- Shades a safety scanner from light and dust from above, and closes the view into a robot's body there. Datum: the body's corner at floor level, x along the end, y along the flank.
- Scanner: axis at (62, 62), window 78 across, top at z 174. Its view below z 178 must stay free.
- Above: sheet ceiling of the covers, underside z 222. The covers slide off outward.
- Covers' faces lie 4 mm inside the body's rectangle.
- Chassis: end wall at y 78.2 from x 119.2 inward; side wall at x 119.2 from y 78.2 inward. One M4 thread in each: x 162, z 195, and y 162, z 195.
- Corner post: fills the corner outside a line from (57, 8.4) to (8.4, 57). The two are bonded before fitting.
- 120 a year, painted.

The hood has to fill an odd L-shaped space between post, two chassis walls and a ceiling that slides past. At 120 a year, sintered PA12 takes that outline without tooling.

It is a shallow tray, open at the top, with a 2 mm floor at z 178. That leaves 4 mm over the scanner and keeps its view free. The walls, also 2 mm, end at z 221.5, half a millimetre under the ceiling, so the covers can slide off over it. An open top is enough, since the floor alone shades the scanner and closes the view.

On the post's side the outline follows the slanting line, with a short step at each end that the bond can use. Along the faces it runs out to 113 mm and then slopes back at 45° to 151.

The chassis holds it by two 3 mm tabs, one on each wall, so the two screws fix it in both directions. Their holes are 5 mm for M4, to take up the weldment's error.

CAD program (build123d, mm):

```python
"""Scanner hood. Shades the scanner from above, between its post and the chassis."""

from build123d import *

SKIN = 1.9
MEDIUM = 4.76
SKIN_R = 2  # inside radius of folds in the thinnest sheet
WALL = 3  # thickness of the tabs
SEAM = 0.5
FLOAT = 5  # for an M4 screw into the welded chassis
CUT = Mode.SUBTRACT
HALF_W, HALF_L = 359, 475
HOOD_Z = 178
CEILING_Z = 222
POST = 57
POST_PROUD = 4
HOOD_LEG, HOOD_REACH, HOOD_WALL = 113, 151, 2  # the hood over each scanner
HOOD_SCREW, HOOD_SCREW_Z = 162, 195
WEB_X, WELL_Y = 235, 392
WEB_OUT, WALL_OUT = WEB_X + MEDIUM, WELL_Y + MEDIUM


def outline(points, plane=Plane.XY):
    """The sketch of a polygon; a third number rounds that corner."""
    if sum(a[0] * b[1] - b[0] * a[1] for a, b in zip(points, [*points[1:], points[0]])) < 0:
        points = points[::-1]
    with BuildSketch(plane) as sketch:
        Polygon(*[p[:2] for p in points], align=None)
        for x, y, r in (p for p in points if len(p) > 2 and p[2]):
            fillet(sketch.vertices().sort_by_distance((x, y, 0))[0], r)
    return sketch.sketch


def upright(y):
    """The x-z plane at y; it extrudes toward -y."""
    return Plane.XZ.offset(-y)


def block(x0, x1, y0, y1, z0, z1, mode=Mode.ADD):
    with Locations(((x0 + x1) / 2, (y0 + y1) / 2, (z0 + z1) / 2)):
        Box(abs(x1 - x0), abs(y1 - y0), abs(z1 - z0), mode=mode)


def rounds(d, points, start, end, plane=Plane.XY, mode=Mode.ADD):
    """Cylinders at points of a plane, from start to end along its normal."""
    with Locations(*[plane.location * Pos(x, y, (start + end) / 2) for x, y in points]):
        Cylinder(d / 2, abs(end - start), mode=mode)


def holes(d, points, start, end, plane=Plane.XY):
    rounds(d, points, start, end, plane, CUT)


BACK_U, BACK_V = HALF_W - WEB_OUT, HALF_L - WALL_OUT
KNEE = POST_PROUD + SKIN + SKIN_R + SEAM


def corner_slab(points, hand, z0, z1, mode=Mode.ADD):
    extrude(outline([(hand * u, v) for u, v in points], Plane.XY.offset(z0)), z1 - z0, mode=mode)


top, u, v, flank = CEILING_Z - SEAM, BACK_U, BACK_V, HOOD_REACH - HOOD_LEG + POST_PROUD
plan = [(POST_PROUD, POST), (KNEE, POST), (POST, KNEE), (POST, POST_PROUD), (HOOD_LEG, POST_PROUD), (HOOD_REACH, flank), (HOOD_REACH, v),
        (u, v), (u, HOOD_REACH), (flank, HOOD_REACH), (POST_PROUD, HOOD_LEG)]
with BuildPart() as part:
    corner_slab(plan, 1, HOOD_Z, top)
    with BuildSketch(Plane.XY.offset(HOOD_Z + HOOD_WALL)):
        add(outline(plan))
        offset(amount=-HOOD_WALL, kind=Kind.INTERSECTION)
    extrude(amount=top - HOOD_Z, mode=CUT)
    block(HOOD_REACH - HOOD_WALL, HOOD_SCREW + 9, v - WALL, v, HOOD_Z, top)  # tabs on the end wall and the web
    block(u - WALL, u, HOOD_REACH - HOOD_WALL, HOOD_SCREW + 9, HOOD_Z, top)
    holes(FLOAT, [(HOOD_SCREW, HOOD_SCREW_Z)], 0, WALL, upright(v))
    holes(FLOAT, [(HOOD_SCREW, HOOD_SCREW_Z)], u - WALL, u, Plane.YZ)

result = part.part
```
